- Body of a printer's paper tractor: carries wheels, cover and width lock. 100,000 a year, indoors.
- Datum: drive axis; x toward guide shaft, y away from paper, z outward (mm), belt centre −13.4.
- Guide shaft: ⌀7, x 44.75.
- Pulley hub: ⌀12, z −9.1 to −6.7. Idler: bore ⌀14.6, on guide axis. Belt tooth tips: y ±9.0.
- Lever: bore ⌀8.2 at (25.15, 0), z 1 to 6. Its rail, z 1 to 3.2, presses shaft away from pivot with 55 N. Its bump, 23.8 from pivot, must click over 0.5. Its stop flange reaches back to z −1.8 and meets the inner frame's peg after 17° of swing.
- Cover pins: y −11.9, z −2.3; ⌀2.5 at x 44, ⌀2 at x 13.
- Inner frame: face z −17.7; hooks (17, 4.5), (31, −5.1); dowel ⌀3 (13.2, −3); peg 3.6 square, turned −17° (32.2, 1.7); spigot ⌀11.8, guide axis.
- Spring: ⌀1.2 wire, hooked at (18.5, 6.4), bearing at (37.5, 10).
- Printer rail foot: within x 37 to 43, y 14 to 18, tilted 16° so that its far end in x lies further from the paper.

Nearly every interface lies along the shafts, so the frame is an injection moulding in polycarbonate, drawn that way with mostly 0.5 to 1° of draft. One slide from the end forms both hinge sockets and the detent land.

The guide sleeve does most of the work. Its pivot side is cut away up to z 3.4, which lets the lever's rail reach the shaft. The closed ring beyond it keeps the lever from lifting off. The land is 24.3 mm from the pivot, so a bump at 23.8 mm must spring 0.5 mm. A brace, two ties and two stays stiffen the sleeve against the 55 N thrust.

On the belt side, a hollow journal carries the idler, and 1.5 mm shoes stand 0.1 to 0.2 mm behind the belt's teeth to back the pins. The post and hooks that follow the printer's rail are cored to walls of about 1.2 mm, all but the lip of the hook at x 32.6, which is solid, 2 to 3 mm thick, and may sink a little.

CAD program (CadQuery, mm):

```python
"""Outer frame."""

import math
import cadquery as cq

DRAFT, LEAST_DRAFT = 1, 0.5
PLAY = 0.2
EDGE = 0.2
PIN_PITCH = 12.7
CORD = 0.4
PINS, TEETH_PER_PIN, WHEEL_TEETH = 12, 4, 20  # five pins, 63.5 of paper, a turn
TOOTH_HEIGHT = 0.9
TOOTH_PITCH = PIN_PITCH / TEETH_PER_PIN
PITCH_R = WHEEL_TEETH * TOOTH_PITCH / (2 * math.pi)
RUN = (PINS * PIN_PITCH - WHEEL_TEETH * TOOTH_PITCH) / 2
TAKE_UP = 0.3  # uses up the wheels' bearing play, and leaves about 2 N of tension in the belt
CENTRES = RUN + TAKE_UP
BELT_IN = PITCH_R - CORD / 2
FLOOR, BACK, INNER = -6.7, -9.1, -17.7  # the floor's level is also the paper's edge guide
LEFT, RIGHT, BOTTOM, TOP, WALL = -12.7, 57.8, -10.4, 10.1, 1.7
HUB_D = 12
BEARING_R, BEARING_LEAD_IN = (HUB_D + PLAY) / 2, 0.4
JOURNAL_R = 7.2
JOURNAL_BORE_R = 5.9
THRUST_R = 7.9
THRUST = 0.5
ROOT_R = BELT_IN - TOOTH_HEIGHT - 0.1
END_R, END_FRONT = 6, -4.9
SIDE_PLATE = [(LEFT, BOTTOM, END_R), (RIGHT, BOTTOM, END_R), (RIGHT, TOP, END_R), (LEFT, TOP, 2)]
BOX_RIGHT, BOX_BOTTOM, POCKET = 14.4, -14, (-10.7, -8.1, 12.8, 8.1)
BOX = [(LEFT, BOX_BOTTOM, 1.8), (BOX_RIGHT, BOX_BOTTOM, 1.2), (BOX_RIGHT, TOP, 0.8), (LEFT, TOP, 2)]
HOLES, HOLE_D, HOLE_BOSS_R = [(-9.8, 7), (-9.8, -7)], 2.4, 3.1
CORE_SLOTS = [(-10.8, -12.1, 0.5, -10.1), (1.9, -12.1, 12.2, -10.1)]
FEET = [((-10.7, -16.9, -8.7, -13), 0), ((11.5, -15.7, 13.5, -13), -2.5)]  # span, front
POST_PAD = (-4.1, TOP - 1, 5.5, TOP + 0.1)
BLOCK_LEFT, BLOCK_RIGHT, BLOCK_WALL, BLOCK_NOSE, TIE_FRONT = 19.7, 56, 1.3, 1.2, -3.2
BLOCK = [(BLOCK_LEFT, BOTTOM), (BLOCK_RIGHT, BOTTOM, 1), (BLOCK_RIGHT, TOP, 2), (BLOCK_LEFT, TOP)]
TAB_LEFT, TAB_RIGHT, TAB_TOP, TAB_THICK = 19.9, 23.6, 13.4, 1.5
LUG_FRONT, LUG_FLOOR = -3.7, -7.9
POST = [(-2.5, 9), (2.7, 9), (2.7, 18.7, 0.8), (-2.5, 17, 0.8)]
POST_CORE = [(-1.3, 10.3), (1.5, 10.3), (1.5, 17, 0.6), (-1.3, 16.1, 0.5)]  # walls of 1.2 on post and hooks, save one hook's solid lip, so that they fill
HOOKS = [(32.6, 9), (47.9, 9), (47.9, 20, 1.6), (42.1, 20, 0.5), (43.4, 15.8, 0.3), (36.6, 13.8), (35.5, 17.5, 0.3),
         (39.3, 18.5, 0.7), (38.6, 20.7, 0.9), (32.6, 18.3, 1.2)]
HOOKS_CORE = [(33.8, 10.2), (46.7, 10.2), (46.7, 18.7, 1.1), (43.8, 18.7, 1), (44.9, 14.9, 0.5), (35.8, 12.3, 0.3), (34.8, 15.6, 0.4),
              (33.8, 15.6, 0.4)]
GUIDE_D = 7.15  # slides on the printer's 7 mm guide shaft
SLEEVE_R, PIVOT_R, PIVOT_BORE, COLLAR_R, BOSS_FRONT = 5.1, 4, 5, 5.3, 8.3
PIVOT_TO_GUIDE = 19.6
PIVOT_X = CENTRES - PIVOT_TO_GUIDE
WINDOW, RAIL_FLAT, DETENT_LAND = 5, -2.9, 4.7  # the sleeve's neck, between the lever's rail and its bump
STAY_LEFT, STAY_RIGHT, RIB, TIE_AT = CENTRES - 2.5, CENTRES - 0.2, 1.5, 5.5
SHOE_END, SHOE_WEBS, SHOE_WALL = 7, (12, 28), 1.5
SNAPS = [(17, 4.5, 1), (31, -5.1, -1)]  # x, y, the barb's side
SNAP_THICK = 1.4
SNAP_WIDTH = 3.2
BARB = 0.6
PEG = 3.6
PEG_CORNER = 0.8
PEG_FRONT = 0.2
PEG_BOSS_WALL = 2
DOWEL_AT = (13.2, -3)
DOWEL_D = 3
DOWEL_SLOT = 3.5
FLANGE_BACK = -1.8
LEVER_BACK = 1
LEVER_WEB = 3.2
LEVER_FRONT = 6
SWING = 17
FLANGE_UNDER = 5.4  # the free lever stops with this face flat on the peg
PEG_AT = cq.Location((PIVOT_X, 0, 0), (0, 0, -SWING)) * cq.Location((6.2, FLANGE_UNDER - PEG / 2 + 0.1, 0))
HINGE_Y, HINGE_Z, NEAR_PIN_D, FAR_PIN_D = -11.9, -2.3, 2.5, 2  # in the frame
EAR_LEFT, EAR_RIGHT, EAR_BOTTOM, EAR_FRONT = 42.6, 45.6, -14.7, 0.4
SOCKETS = [(EAR_LEFT, NEAR_PIN_D, -PLAY / 2), (CORE_SLOTS[1][2], FAR_PIN_D, PLAY / 2)]
WIRE_D = 1.2
WIRE_BEND_R = 2.4
WIRE_LEFT = 18.5
WIRE_KINK = (37.5, 10.5)
WIRE_ANCHOR, WIRE_END, WIRE_SLOT_FRONT = 6.4, 22, -1.3


def outline(corners, z, inset=0):
    """Draws a closed outline of lines and rounded corners at level z, moved inwards by the inset."""
    points = [cq.Vector(c[0], c[1], z) for c in corners]
    following = points[1:] + points[:1]
    side = math.copysign(1, sum(a.x * b.y - b.x * a.y for a, b in zip(points, following)))
    bends = []
    for a, b, c, corner in zip(points[-1:] + points[:-1], points, following, corners):
        u, v = (b - a).normalized(), (c - b).normalized()
        turn = side * math.atan2(u.cross(v).z, u.dot(v))  # positive at an outer corner
        tip = b + (v - u) * (inset / math.sin(turn))
        if len(corner) == 3:
            radius = corner[2] - math.copysign(1, turn) * inset
            cut = radius * math.tan(abs(turn) / 2)
            middle = tip + (v - u).normalized() * (radius / math.cos(turn / 2) - radius)
            bends.append((tip - u * cut, middle, tip + v * cut))
        else:
            bends.append((tip, None, tip))
    edges = []
    for (start, middle, end), after in zip(bends, bends[1:] + bends[:1]):
        if middle is not None:
            edges.append(cq.Edge.makeThreePointArc(start, middle, end))
        edges.append(cq.Edge.makeLine(end, after[0]))
    return cq.Wire.assembleEdges(edges)


def span(x0, y0, x1, y1, radius=0):
    """The corners of a rectangle from corner to corner."""
    return [(x, y, radius) if radius else (x, y) for x, y in ((x0, y0), (x1, y0), (x1, y1), (x0, y1))]


def drafted(corners, start, end, angle=DRAFT):
    """Raises an outline from one level to another so that it narrows by the draft angle."""
    inset = abs(end - start) * math.tan(math.radians(angle))
    return cq.Workplane(obj=cq.Solid.makeLoft([outline(corners, start), outline(corners, end, inset)], True))


def disc(x, y, radius, start, end, angle=DRAFT):
    """A round body that narrows by the draft angle from one level to another."""
    height = abs(end - start)
    far_radius = radius - height * math.tan(math.radians(angle))
    return cq.Workplane(obj=cq.Solid.makeCone(radius, far_radius, height, cq.Vector(x, y, start), cq.Vector(0, 0, end - start)))


def peg(offset, start, end):
    """The square peg that stops the free lever, about its own centre"""
    half = PEG / 2 + offset
    return drafted(span(-half, -half, half, half, PEG_CORNER + offset), start, end, LEAST_DRAFT)


def at_peg(body):
    return cq.Workplane(obj=body.val().moved(PEG_AT))


def peg_core():
    """The peg's hole, which tapers as the peg does"""
    return at_peg(peg(PLAY / 4, BACK, PEG_FRONT))


def neck_cores():
    """The guide bore, and the window that the lever's rail takes in the sleeve; both open through the frame's back."""
    front = LEVER_WEB + PLAY
    left = CENTRES - JOURNAL_R
    return (
        drafted(span(left, -JOURNAL_R, CENTRES + RAIL_FLAT + 0.1, JOURNAL_R), BACK, front, LEAST_DRAFT)
        .union(drafted(span(left, -WINDOW / 2, CENTRES, WINDOW / 2), BACK, front, LEAST_DRAFT))
        .intersect(disc(CENTRES, 0, JOURNAL_BORE_R - 0.1, BACK, BOSS_FRONT, 2.5))
        .union(disc(CENTRES, 0, GUIDE_D / 2, BOSS_FRONT, BACK, -LEAST_DRAFT))
    )


def wire_core():
    """The slot through which the spring hooks into the block's end wall, eased for the wire's bend"""
    left, right, low, high = BLOCK_LEFT - 0.5, WIRE_END + 0.5, WIRE_ANCHOR - WIRE_D / 2 - PLAY, WIRE_ANCHOR + WIRE_D / 2
    corners = [(left, low), (right, low), (right, high), (WIRE_LEFT + WIRE_BEND_R, high, 1), (left, high + 1)]
    return drafted(corners, WIRE_SLOT_FRONT, BACK, -LEAST_DRAFT)


def side_cores():
    """What one slide forms from the end: the lid's two sockets, and one unbroken land on the sleeve for the lever's bump"""
    low, height = LEVER_BACK - PLAY, LEVER_FRONT - LEVER_BACK + 2 * PLAY
    cores = (
        cq.Workplane("XY", origin=(CENTRES, 0, low))
        .box(RIGHT + WALL - CENTRES, WINDOW, height, centered=(False, True, False))
        .cut(cq.Workplane("XY", origin=(PIVOT_X, 0, low)).circle(PIVOT_TO_GUIDE + DETENT_LAND).extrude(height))
    )
    for x, d, rise in SOCKETS:
        socket = cq.Workplane("YZ", origin=(x - PLAY, HINGE_Y + rise, HINGE_Z)).circle((d + PLAY) / 2).extrude(RIGHT + WALL - x)
        cores = cores.union(socket)
    return cores


# side plate, with the cored post and hooks that ride on the printer's rail
frame = drafted(SIDE_PLATE, FLOOR, BACK)
for corners in (POST, HOOKS, span(*POST_PAD)):
    frame = frame.union(drafted(corners, FLOOR, BACK))
frame = frame.union(drafted([(CENTRES, BOTTOM), *SIDE_PLATE[1:3], (CENTRES, TOP)], FLOOR, END_FRONT))
for corners in (POST, HOOKS):
    frame = frame.union(drafted(corners, FLOOR, LUG_FRONT).faces(">Z").edges().fillet(EDGE))
for corners in (POST_CORE, HOOKS_CORE):
    frame = frame.cut(drafted(corners, LUG_FRONT, LUG_FLOOR))

# box round the drive shaft
for foot, front in FEET:
    frame = frame.union(drafted(span(*foot, 0.4), FLOOR, front))
frame = frame.union(drafted(BOX, FLOOR, 0)).union(drafted(span(*POST_PAD), FLOOR, 0))
pocket = drafted(span(*POCKET, 0.3), 0, FLOOR)
for x, y in HOLES:
    pocket = pocket.cut(disc(x, y, HOLE_BOSS_R, 0, FLOOR, -DRAFT))
frame = frame.cut(pocket)
for x, y in HOLES:
    frame = frame.cut(disc(x, y, HOLE_D / 2, 0, FLOOR))
for slot in CORE_SLOTS:
    frame = frame.cut(drafted(span(*slot, 0.3), 0, FLOOR + WALL))

# hollow block behind the lever, the low walls that tie it to the box, and the spring's tab
for y in (BOTTOM, TOP - WALL):
    frame = frame.union(drafted(span(BOX_RIGHT - 1, y, BLOCK_LEFT + 1, y + WALL), FLOOR, TIE_FRONT))
frame = frame.union(drafted(BLOCK, FLOOR, 0))
frame = frame.cut(drafted(span(BLOCK_LEFT + BLOCK_WALL, BOTTOM + WALL, BLOCK_RIGHT - WALL, TOP - WALL, 0.6), 0, FLOOR))
nose = (
    cq.Workplane("XZ", origin=(BLOCK_RIGHT - BLOCK_NOSE, 0, -BLOCK_NOSE))
    .moveTo(0, BLOCK_NOSE)
    .lineTo(BLOCK_NOSE, BLOCK_NOSE)
    .lineTo(BLOCK_NOSE, 0)
    .threePointArc((BLOCK_NOSE * math.sqrt(0.5), BLOCK_NOSE * math.sqrt(0.5)), (0, BLOCK_NOSE))
    .close()
    .extrude(-BOTTOM, both=True)
)
frame = frame.cut(nose)
tab = outline([(TAB_LEFT, TOP - 1), (TAB_RIGHT, TOP - 1), (TAB_RIGHT, TAB_TOP, 0.4), (TAB_LEFT, TAB_TOP, 2)], 0)
frame = frame.union(cq.Workplane(obj=cq.Solid.extrudeLinear(tab, [], cq.Vector(0, 0, -TAB_THICK))))

# the lid's ear; a brace and two ties that take the lock's thrust from the sleeve; a rib under the spring's kink
ties = [(x, y - RIB / 2, BLOCK_RIGHT - 1, y + RIB / 2) for x, y in ((WIRE_KINK[0], -TIE_AT), (PIVOT_X, TIE_AT))]
for ribs, front in (([(EAR_LEFT, EAR_BOTTOM, EAR_RIGHT, BOTTOM + 1)], EAR_FRONT),
                    ([(CENTRES, -RIB / 2, BLOCK_RIGHT - 1, RIB / 2)], LEVER_BACK - 2 * PLAY),
                    ([*ties, (WIRE_KINK[0] - RIB / 2, BOTTOM + 1, WIRE_KINK[0] + RIB / 2, TOP - 1)], FLANGE_BACK - 2 * PLAY)):
    for rib in ribs:
        frame = frame.union(drafted(span(*rib), FLOOR, front, LEAST_DRAFT))

# two stays that tie the sleeve to the block's walls; the lower one stops the locked lever
for y, front in ((TOP, 0), (BOTTOM, LEVER_WEB)):
    frame = frame.union(drafted(span(STAY_LEFT, min(y, 0), STAY_RIGHT, max(y, 0)), FLOOR, front))

# the boss round the inner frame's peg; its lower wall rises to the peg's tip and takes the thumb's force
frame = frame.union(at_peg(peg(PEG_BOSS_WALL, FLOOR, FLANGE_BACK - 2 * PLAY)))
above = span(-1.5 * PEG, 2 * PLAY - PEG / 2, 1.5 * PEG, 2 * PLAY + 1.5 * PEG)
thumb_wall = peg(PEG_BOSS_WALL, FLOOR, PEG_FRONT).cut(drafted(above, FLOOR, PEG_FRONT, -LEAST_DRAFT))
frame = frame.union(at_peg(thumb_wall))

# pivot boss on its collar, and guide sleeve
for x, y, radius, front in ((PIVOT_X, 0, COLLAR_R, LEVER_BACK - PLAY / 2), (PIVOT_X, 0, PIVOT_R + PLAY / 4, BOSS_FRONT),
                            (CENTRES, 0, SLEEVE_R, BOSS_FRONT)):
    frame = frame.union(disc(x, y, radius, FLOOR, front, LEAST_DRAFT).faces(">Z").edges().fillet(EDGE))
frame = frame.cut(disc(PIVOT_X, 0, PIVOT_BORE / 2, BOSS_FRONT, FLOOR, LEAST_DRAFT))

# shoes under both runs of the belt, on which the inner frame seats; its dowel's boss; the idler's journal and thrust ring
shoes = disc(*DOWEL_AT, DOWEL_D / 2 + SHOE_WALL, BACK, INNER, LEAST_DRAFT)
for x in SHOE_WEBS:
    shoes = shoes.union(drafted(span(x - SHOE_WALL / 2, 1 - ROOT_R, x + SHOE_WALL / 2, ROOT_R - 1), BACK, INNER, LEAST_DRAFT))
for y in (-ROOT_R, ROOT_R - SHOE_WALL):
    shoes = shoes.union(drafted(span(SHOE_END, y, CENTRES - SHOE_END, y + SHOE_WALL, 0.5), BACK, INNER, LEAST_DRAFT))
widening = 2 * (BACK - INNER) * math.tan(math.radians(LEAST_DRAFT))
dowel_slot = (
    cq.Workplane("XY", origin=(*DOWEL_AT, BACK))
    .slot2D(DOWEL_SLOT, DOWEL_D)
    .workplane(offset=INNER - BACK)
    .slot2D(DOWEL_SLOT + widening, DOWEL_D + widening)
    .loft(ruled=True)
)
frame = frame.union(shoes.cut(dowel_slot))
for radius, end, edge in ((JOURNAL_R, INNER + THRUST + PLAY / 2, 2 * EDGE), (THRUST_R, BACK - THRUST, 0)):
    ring = disc(CENTRES, 0, radius, BACK, end, LEAST_DRAFT).cut(disc(CENTRES, 0, JOURNAL_BORE_R, BACK, end, -LEAST_DRAFT))
    if edge:
        ring = ring.faces("<Z").edges().fillet(edge)
    frame = frame.union(ring)

# the pulley's bearing; windows for the snap hooks
frame = (
    frame.copyWorkplane(cq.Workplane(cq.Plane((0, 0, BACK), (1, 0, 0), (0, 0, -1))))
    .pushPoints([(0, 0)])
    .cskHole(2 * BEARING_R, 2 * (BEARING_R + BEARING_LEAD_IN), 82, FLOOR - BACK)
)
windows = (
    cq.Workplane("XY", origin=(0, 0, BACK))
    .pushPoints([(x - side * (BARB + PLAY) / 2, y) for x, y, side in SNAPS])
    .rect(SNAP_THICK + BARB + PLAY, SNAP_WIDTH + 2 * PLAY)
    .extrude(FLOOR - BACK)
)
frame = frame.cut(windows)
for core in (peg_core(), neck_cores(), wire_core(), side_cores()):
    frame = frame.cut(core)

result = frame
```
